At the end of a robot arm, tools bolt to a face to ISO 9409-1-50-4-M6: 63 mm across, a 31.5 mm centring recess, four M6 threads on a 50 mm circle at 45°, and a 6 mm dowel hole on that circle at 0°. This part provides that face. Tool screws reach 7 mm into it. Behind it, the wrist's cast aluminium end has a 38 mm opening and four M4 threads, about 6.5 mm deep, also on a 50 mm circle but starting at 22.5°. Nothing may stand proud of the tool face. The last joint turns it with up to 28 N·m, and tools weigh up to 3 kg. Annual volume is 1,200, for indoor laboratories.

The standard fixes the front, so the choices left are the thickness, the back and how the M4 screws fit in. The flange is turned from aluminium 6061-T6 bar, then drilled, tapped and reamed in one jig so that the patterns agree, and anodised.

It is 8 mm thick, which takes the tool screws' 7 mm of thread. A 37.8 mm spigot, 2 mm high, centres it in the wrist's opening. The spigot also backs the 6 mm deep recess, so 4 mm of solid floor closes the wrist.

The M4 heads sit in 8 mm counterbores 4.5 mm deep, half a millimetre below the face, with 3.5 mm of metal under them. Between a counterbore and the nearest M6 thread 2.8 mm remain. At 28 N·m each M4 has to hold 28 / (4 × 0.025) = 280 N by friction.

The part in build123d (millimetres):

```python
"""Tool flange."""

import math
from types import SimpleNamespace as Sizes
from build123d import *

CLEARANCE = {2.5: 2.9, 3: 3.4, 4: 4.5, 6: 6.6, 8: 9}
TOOL_FLANGE = Sizes(d=63, thick=8, recess=31.5, pitch_r=25, dowel=6)  # ISO 9409-1-50-4-M6


def turned(points, place=Location()):
    """A solid of revolution about the z axis of place, from (radius, z) corners."""
    with BuildPart() as part:
        with BuildSketch(Plane.XZ):
            Polygon(*points, align=None)
        revolve(axis=Axis.Z)
    return part.part.solid().moved(place)


def chamfered(points):
    """The corners of a turned profile; a third number breaks that corner by so much."""
    out = []
    for before, (r, z, *size), after in zip(points[-1:] + points[:-1], points, points[1:] + points[:1]):
        for other in (before, after) if size else ():
            share = size[0] / math.dist((r, z), other[:2])
            out.append((r + (other[0] - r) * share, z + (other[1] - z) * share))
        if not size:
            out.append((r, z))
    return out


def polar(r, angle, z=0):
    return (r * math.cos(math.radians(angle)), r * math.sin(math.radians(angle)), z)


def circle(r, count, first=0):
    return [polar(r, first + 360 * k / count)[:2] for k in range(count)]


def rod(d, a, b):
    way = Vector(b) - Vector(a)
    return Solid.make_cylinder(d / 2, way.length, Plane(a, z_dir=way))


def drill(spots, d, z0, z1):
    """Holes along z in the part that is being built."""
    add([rod(d, (x, y, z0), (x, y, z1)) for x, y in spots], mode=Mode.SUBTRACT)


FLANGE_SCREWS = circle(TOOL_FLANGE.pitch_r, 4, 22.5)


def tool_flange_profile(f=TOOL_FLANGE):
    return chamfered([(0, -f.thick - 2), (18.9, -f.thick - 2, 0.5), (18.9, -f.thick), (f.d / 2, -f.thick), (f.d / 2, 0, 0.5), (f.recess / 2, 0, 0.5), (f.recess / 2, -6), (0, -6)])


f = TOOL_FLANGE

with BuildPart() as part:
    add(turned(tool_flange_profile()))
    drill(circle(f.pitch_r, 4, 45), 6, 0, -f.thick)
    drill([(f.pitch_r, 0)], f.dowel, 0, -f.thick)
    drill(FLANGE_SCREWS, CLEARANCE[4], 0, -f.thick)
    drill(FLANGE_SCREWS, 8, 0, -4.5)

result = part.part
```
